A sliding bolt holds two bait doors shut from below until a crank draws it back. It runs in a channel 24.3 mm wide and 12.4 mm high. Measure from the channel's floor and front face, which looks toward the boat's stern. The doors' undersides are 10.85 mm up; their edges lie 2 and 4.5 mm in front, and together they press down with 11.5 N. Pushed up by hand, they must click in without moving the crank.

The crank's arm is 3 mm thick, from 8.55 to 11.55 mm up. Its round 6 mm tip rests on the middle line, 15 mm behind the face, and swings back 7.8 mm about an axis 20 mm to port. A 3 mm peg, 26 mm behind and 7 mm to starboard, limits travel to 8.5 mm. A 4 mm spring, 24.5 mm long as fitted, pushes from the end wall 45.5 mm behind, 4 mm up. It runs wet; 300 a year.

Acetal slides well on metal and hardly swells in water, so the bolt can run with little play: 24 mm wide and 12 mm high. It is milled from block, as 300 a year don't pay for a mould. With 34 mm inside the channel and a 7 mm nose, it has little room to tilt.

The nose reaches 5 and 2.5 mm under the doors, at their height, 1.2 mm below the bolt's top. Beneath, it slopes 30 degrees from upright, so a rising door pushes it back.

The arm works in a pocket 4.2 mm deep, open to port and reaching past the middle. Its rear wall is 0.1 mm behind the tip, so the crank draws the bolt 7.7 mm and frees both doors. Its front wall is 9 mm ahead of the tip, so the bolt can go back its full 8.5 mm while the arm stands still.

A 2.95 mm hole grips the peg, and a 4.4 mm bore, 13 mm deep, houses the spring.

CAD program (build123d, mm):

```python
"""Latch slide. Its origin lies on its underside, at the guide's front face; +y points aft, toward the flaps, and +x to port. The ramp under the nose lets the flaps click shut; the arm draws it by its middle."""

import math
from build123d import *

def tan(degrees):
    return math.tan(math.radians(degrees))


SLIDE_W, SLIDE_NOSE, SLIDE_BACK, SLIDE_H, SLIDE_STEP, SLIDE_STEP_AT = 24, 7, 34, 12, 1.2, 0.5
RAMP_H, RAMP_ANGLE = 10, 30  # under the slide's nose, from upright
POCKET, POCKET_DEPTH, POCKET_R, POCKET_PAST = (3, 18.1), 4.2, 3, 5  # for the arm, from and to this far behind the guide's front face
PEG_HOLE = 2.95
PEG_AT = (-7, -26)
SPRING_BORE = 4.4
SPRING_DEPTH = 13
SPRING_Z = 4
BASE = (Align.CENTER, Align.CENTER, Align.MIN)


def arm_pocket():
    """It reaches past the slide's middle and is open toward the crank."""
    with BuildSketch() as pocket:
        with Locations((-POCKET_PAST, -POCKET[0])):
            RectangleRounded(SLIDE_W, POCKET[1] - POCKET[0], POCKET_R, align=(Align.MIN, Align.MAX))
    return pocket.sketch


with BuildPart() as slide:
    with Locations((0, -SLIDE_BACK, 0)):
        Box(SLIDE_W, SLIDE_BACK + SLIDE_NOSE, SLIDE_H, align=(Align.CENTER, Align.MIN, Align.MIN))
    split(bisect_by=Plane((0, SLIDE_NOSE, RAMP_H), z_dir=(0, 1, -tan(RAMP_ANGLE))), keep=Keep.BOTTOM)
    with BuildSketch(Plane.XY.offset(SLIDE_H)):
        add(arm_pocket())
    extrude(amount=-POCKET_DEPTH, mode=Mode.SUBTRACT)
    with Locations((0, SLIDE_STEP_AT, SLIDE_H)):
        Box(SLIDE_W, SLIDE_NOSE, SLIDE_STEP, align=(Align.CENTER, Align.MIN, Align.MAX), mode=Mode.SUBTRACT)
    with Locations((*PEG_AT, SLIDE_H)):
        Hole(PEG_HOLE / 2)
    with Locations(Location((0, -SLIDE_BACK, SPRING_Z), (-90, 0, 0))):
        Cylinder(SPRING_BORE / 2, SPRING_DEPTH, align=BASE, mode=Mode.SUBTRACT)

result = slide.part
```
